Two neighbouring ports of a module cage share this upright wall, and each module must be latched to it. In mm, x runs from the cage's front edge, y from the wall's middle, z from the circuit board.

The floor's top is at z 0.7; it is 0.25 thick, with slots 3.1 x 1.1 centred at x 6.5, 17.4, 26.4 and 35.4. It also has slots 2.5 x 0.35 for pins at x 12.9, 21.9, 30.9 and 39.9, and ends at x 43.6. The roof's underside is at z 9.5, also 0.25 thick, with slots 2.4 x 0.4 at x 6, 20, 36 and 52. The rear wall fills x 60.95 to 61.2, with a slot from y -0.2 to 0.55 up to z 5.2; it bends into the roof with an inner radius of 0.75. Plated holes of 1.05 lie at x 12.9, 21.9, 30.9, 39.9 and 50.6.

Ports are 19 apart and must be 18.65 wide. Latching edges stand at x 17.6, anywhere from z 2.4 to 8.4, and take 62.5 N each. The roof is pulled upward and must stay down. A contact spring 7.5 wide wraps the front edge, centred at z 5.1; its tails hook through the wall at x 8.3, in pairs about z 2.4, 5.1 and 7.8. Yearly need: 100,000.

Only 0.35 mm is free between two ports, so this is a single 0.25 mm wall in spring-hard phosphor bronze, stamped and plated with tin over nickel.

Two latches cannot share one spot in it. I set the flaps one above the other, leaning opposite ways, with a 0.7 mm web between their windows. Each points to the rear and takes its load end-on; it buckles at about 100 N against 62.5 N. Both together put 125 N on five pin necks of 0.6 x 0.25 mm, 167 MPa in shear.

Under the floor, four pairs of tabs are folded, one of each pair to the left and one to the right. Four tongues pass through the roof and are staked to heads 0.7 mm wide over slots of 0.4 mm, which hold the roof down. A tail goes through the rear wall's slot and hooks 2.4 mm sideways behind it.

The front edge has a shallow notch and three windows for the contact spring.

CAD program (CadQuery, mm):

```python
"""Left partition. Here z runs from the pins' tips; the circuit board's face is at z 2.05."""

from math import sqrt
import cadquery as cq

T = 0.25  # spring-hard phosphor bronze strip
R = 2 * T  # its least inner bend radius
GRAIN_R = 1.5 * R  # for bends along its grain
PLAY = 0.1
PORT_H, LENGTH = 8.8, 61.2
BOARD, FLOOR = 2.05, 2.75  # the host board's face; the ports' floor
ROOF = FLOOR + PORT_H
TOP, MID = ROOF + T, FLOOR + PORT_H / 2
LATCH_ROOT, LATCH_TIP, LATCH_IN = 11.3, 17.6, 0.6
LATCH_W = (2.3, 1.5)  # root, tip; tapered to spread the strain
LATCH_WINDOW = (11.1, 18.8, 2.8)
LATCH_Z = {1: 9.2, -1: 5.7}  # by the way that the flap leans
PIN_PITCH, PIN_W, PIN_L, EYE_W, EYE_L, NECK, SHOULDER = 9, 1.25, 1.9, 0.55, 1.2, 0.6, 2
ROW_A = [12.9 + PIN_PITCH * i for i in range(4)] + [50.6]
TAB_W, TAB_PITCH, TAB_REACH, NOSE_TAB = 1.1, 1.4, 1.15, 6.5
TAB_SLOT = TAB_PITCH + TAB_W + 0.6  # length of the relief round a pair of tabs, and of the floor's slot for it
TONGUE_X, TONGUE_L, TONGUE_SLOT = (6, 20, 36, 52), 2, 0.4  # tongues through the roof, each over solid wall
HEAD_W, HEAD_H = 0.7, 0.1  # their staked heads, which hold the roof down
TAIL_Z = 5.8
TAIL_H = 2.4
TAIL_L = 2.4
FINGER = 2.7
NOTCH = 0.25
SPRING_W = 7.5
CATCH_X = 8.2
CATCH = (1.1, 1)


def strip(workplane, width, start, corner, end, r=R):
    """Bent sheet, centred on the workplane, along a middle line with one bend of inner radius r."""
    a, b, c = cq.Vector(*start), cq.Vector(*corner), cq.Vector(*end)
    way_in, way_out = (b - a).normalized(), (c - b).normalized()
    cosine = way_in.dot(way_out)
    reach = (r + T / 2) * sqrt((1 - cosine) / (1 + cosine))
    sides = []
    for side in (T / 2, -T / 2):
        left_in = cq.Vector(-way_in.y, way_in.x) * side
        left_out = cq.Vector(-way_out.y, way_out.x) * side
        points = (a + left_in, b - way_in * reach + left_in, b + way_out * reach + left_out, c + left_out)
        sides.append([(p.x, p.y) for p in points])
    left, right = sides
    return (
        workplane.moveTo(*left[0])
        .lineTo(*left[1])
        .tangentArcPoint(left[2], relative=False)
        .lineTo(*left[3])
        .lineTo(*right[3])
        .lineTo(*right[2])
        .tangentArcPoint(right[1], relative=False)
        .lineTo(*right[0])
        .close()
        .extrude(width / 2, both=True)
    )


def upright(points, width, height):
    """Rectangles of the wall's thickness, centred on points (x, z)."""
    return cq.Workplane("XZ").pushPoints(points).box(width, height, T)


def windows(points, width, height, radius):
    """Cutters for windows with rounded corners, centred on points (x, z)."""
    return cq.Workplane("XZ").pushPoints(points).box(width, height, 2 * T).edges("|Y").fillet(radius)


def ellipses(points, width, height):
    """Ellipses of the wall's thickness, centred on points (x, z)."""
    return cq.Workplane("XZ").pushPoints(points).ellipse(width / 2, height / 2).extrude(T / 2, both=True)


pins = ROW_A
# The middles of the pairs of tabs
tab_places = [NOSE_TAB] + [x + PIN_PITCH / 2 for x in pins[:3]]

end, level, tail = LENGTH - T, FLOOR - 1.5 * T, LENGTH + PLAY + T / 2
outline = [(0, FLOOR), (end, FLOOR), (end, ROOF - GRAIN_R), (end - GRAIN_R, ROOF), (0, ROOF)]
part = cq.Workplane("XZ").polyline(outline).close().extrude(T / 2, both=True)

# Eye-of-the-needle pins
shoulder_top = FLOOR + R
eyes = [(x, PIN_L / 2) for x in pins]
part = (
    part.union(upright([(x, (BOARD + shoulder_top) / 2) for x in pins], SHOULDER, shoulder_top - BOARD))
    .union(upright([(x, (PIN_L / 2 + BOARD) / 2) for x in pins], NECK, BOARD - PIN_L / 2))
    .union(ellipses(eyes, PIN_W, PIN_L))
    .cut(ellipses(eyes, EYE_W, EYE_L))
)

# The notch in the front edge that takes a spring, and the windows for its tails
catches = [(CATCH_X + CATCH[0] / 2, MID + FINGER * i) for i in (-1, 0, 1)]
part = part.cut(
    cq.Workplane("XZ").pushPoints([(0, MID)]).box(2 * NOTCH, SPRING_W + 2 * PLAY, 2 * T)
).cut(windows(catches, *CATCH, 0.15))

# Latch flaps in their windows
x0, x1, high = LATCH_WINDOW
part = part.cut(windows([((x0 + x1) / 2, z) for z in LATCH_Z.values()], x1 - x0, high, 0.12))
for s, z in LATCH_Z.items():
    taper = (
        cq.Workplane("XZ", origin=(0, 0, z))
        .polyline(
            [
                (x0, -LATCH_W[0] / 2),
                (LATCH_ROOT + T, -LATCH_W[0] / 2),
                (LATCH_TIP + T, -LATCH_W[1] / 2),
                (LATCH_TIP + T, LATCH_W[1] / 2),
                (LATCH_ROOT + T, LATCH_W[0] / 2),
                (x0, LATCH_W[0] / 2),
            ]
        )
        .close()
        .extrude(2, both=True)
    )
    flap = strip(
        cq.Workplane("XY", origin=(0, 0, z)),
        LATCH_W[0],
        (x0, 0),
        (LATCH_ROOT, 0),
        (LATCH_TIP, s * LATCH_IN),
        r=1,
    )
    part = part.union(flap.intersect(taper))

# Tongues: staking swells them in their slots and spreads the heads
for z, width, height in ((ROOF, TONGUE_SLOT, T), (TOP, HEAD_W, HEAD_H)):
    part = part.union(
        cq.Workplane("XY", origin=(0, 0, z))
        .pushPoints([(x, 0) for x in TONGUE_X])
        .box(TONGUE_L, width, height, centered=(True, True, False))
    )

# Tail in a relief
part = part.cut(upright([(end, TAIL_Z)], 2 * T, TAIL_H + 2 * T)).union(
    strip(cq.Workplane("XY", origin=(0, 0, TAIL_Z)), TAIL_H, (end - R, 0), (tail, 0), (tail, TAIL_L))
)

# Pairs of tabs, each pair in a relief
part = part.cut(upright([(x, FLOOR) for x in tab_places], TAB_SLOT, 3 * T))
for x in tab_places:
    for s in (-1, 1):
        part = part.union(
            strip(
                cq.Workplane("YZ", origin=(x + s * TAB_PITCH / 2, 0, 0)),
                TAB_W,
                (0, FLOOR + R),
                (0, level),
                (-s * TAB_REACH, level),
            )
        )

result = part
```
